Each low-voltage coil of a transformer begins at a bar that collects current from the innermost foil turn and takes it out to the neutral busbar. Sizes are in mm: y from the coil's axis to the rear, z from the foil's lower edge.

- Current: 1,443 A continuous; 24 kA for 2 s.
- The foil is 600 high. Its first turn has a flat, 80 wide, at y = 150. A cylinder that backs the bar lies at y = 140.
- The way out to the rear is between another taped bar, whose top is at z = 686.5, and an earthed frame channel with its underside at z = 717. The channel reaches y = 200. The bar gets 2.5 of tape here and must stay clear of both.
- The neutral busbar's rear face is at y = 232.5. Packing washers between the busbar and its own insulators can move it 2.5 to the front or rear. It has four M12 threads on a 40 square about z = 785.
- The finished coil may stand 2.5 off its place in any direction.
- An insulator above begins at z = 841.5.
- 900 a year.

Cylinder and foil leave exactly 10, and the flat is 80 wide, so the bar is 80 x 10 copper: 1,443 / 800 = 1.8 A/mm². It runs up the whole foil, so that every part of the first turn's height can be welded to it.

One piece of flat bar, bent twice, makes the way out without a joint. The level leg's middle is at z = 700. Taped, it clears the bar below by 6 and the channel above by 9.5. The bends have an inside radius of 15, one and a half times the thickness.

The bar then rises against the neutral's rear face and ends at z = 825, 16.5 below the insulator. The faces overlap by 80 x 80, which leaves about 4,900 mm² of contact inside the rounded edges and round the holes.

The coil fixes where the bar stands, so its four holes are 17 for M12 screws: 2.5 of play each way, across and in height. Toward front or rear, the busbar is packed to meet the bar. Large washers must cover them. The bar is tinned over its top 85 only, to keep the bolted contact sound for decades. The rest stays bare, as tin would spoil the weld to the foil.

The model, in FreeCAD:

```python
"""Start bar. y is from the coil's axis, but z is from the floor: the foil's lower edge is at z = 365."""

import math

import FreeCAD as App
import Part
from FreeCAD import Vector

LARGE_WASHER = {10: (30, 2.5), 12: (37, 3)}  # ISO 7093: outside, thickness
CHANNEL_T = 10
WEB_Y = 130
WEB_FACE_Y = WEB_Y + CHANNEL_T
COIL_Z, COIL_H = 325, 680
LV_TUBE_R = (135, 140)
FOIL_W = 600
COLLAR_H = (COIL_H - FOIL_W) / 2
BAR_W, BAR_T, BAR_EDGE_R, BAR_R = 80, 10, 2, 20
FLOAT_HOLE = {10: 15, 12: 17}  # a bar that is fast to its coil may stand 2.5 off its bolts
BAR_HOLES, BAR_EDGE = 40, 20  # bar end 80: four holes on a square of 40, 20 from the end
START_BAR_Y = LV_TUBE_R[1] + BAR_T / 2
START_BAR_Z = 1065
LV_POST_L = 80
NEUTRAL_Z = 1150
PACKING_T = LARGE_WASHER[10][1]  # between a bar and its insulator: none, one or two washers, as the bar stands
NEUTRAL_Y = WEB_FACE_Y + LV_POST_L + PACKING_T


def bar_way(crank, foot, top):
    y_coil, z_cross, y_out = crank
    return [Vector(0, y_coil, foot), Vector(0, y_coil, z_cross), Vector(0, y_out, z_cross), Vector(0, y_out, top)]


def bent_wire(way, radius):
    """Straight runs through the points, with a bend at each square corner."""
    edges = []
    start = way[0]
    for before, corner, after in zip(way, way[1:], way[2:]):
        back = (before - corner).normalize()
        ahead = (after - corner).normalize()
        bend_start = corner + back * radius
        bend_mid = corner + (back + ahead) * (radius * (1 - math.sqrt(0.5)))
        bend_end = corner + ahead * radius
        edges.append(Part.LineSegment(start, bend_start).toShape())
        edges.append(Part.Arc(bend_start, bend_mid, bend_end).toShape())
        start = bend_end
    edges.append(Part.LineSegment(start, way[-1]).toShape())
    return Part.Wire(edges)


def lead_bar(crank, top, hole):
    """Runs up the whole foil, out under the frame channel and up to a bar end 80."""
    way = bar_way(crank, COIL_Z + COLLAR_H, top)
    path = bent_wire(way, BAR_R)
    core_w, core_t = BAR_W - 2 * BAR_EDGE_R, BAR_T - 2 * BAR_EDGE_R
    core = Part.makePlane(core_w, core_t, way[0] - Vector(core_w / 2, core_t / 2, 0))
    section = core.makeOffset2D(BAR_EDGE_R).Wires[0]
    bar = path.makePipeShell([section], True, False)

    z_holes = top - BAR_EDGE - BAR_HOLES / 2
    holes = [
        Part.makeCylinder(hole / 2, 2 * BAR_T, Vector(x, crank[2] - BAR_T, z_holes + z), Vector(0, 1, 0))
        for x in (-BAR_HOLES / 2, BAR_HOLES / 2)
        for z in (-BAR_HOLES / 2, BAR_HOLES / 2)
    ]
    return bar.cut(holes).removeSplitter()


START_CRANK = (START_BAR_Y, START_BAR_Z, NEUTRAL_Y + 1.5 * BAR_T)
START_BAR = (START_CRANK, NEUTRAL_Z + BAR_W / 2, FLOAT_HOLE[12])

result = lead_bar(*START_BAR)
Part.show(result)
```
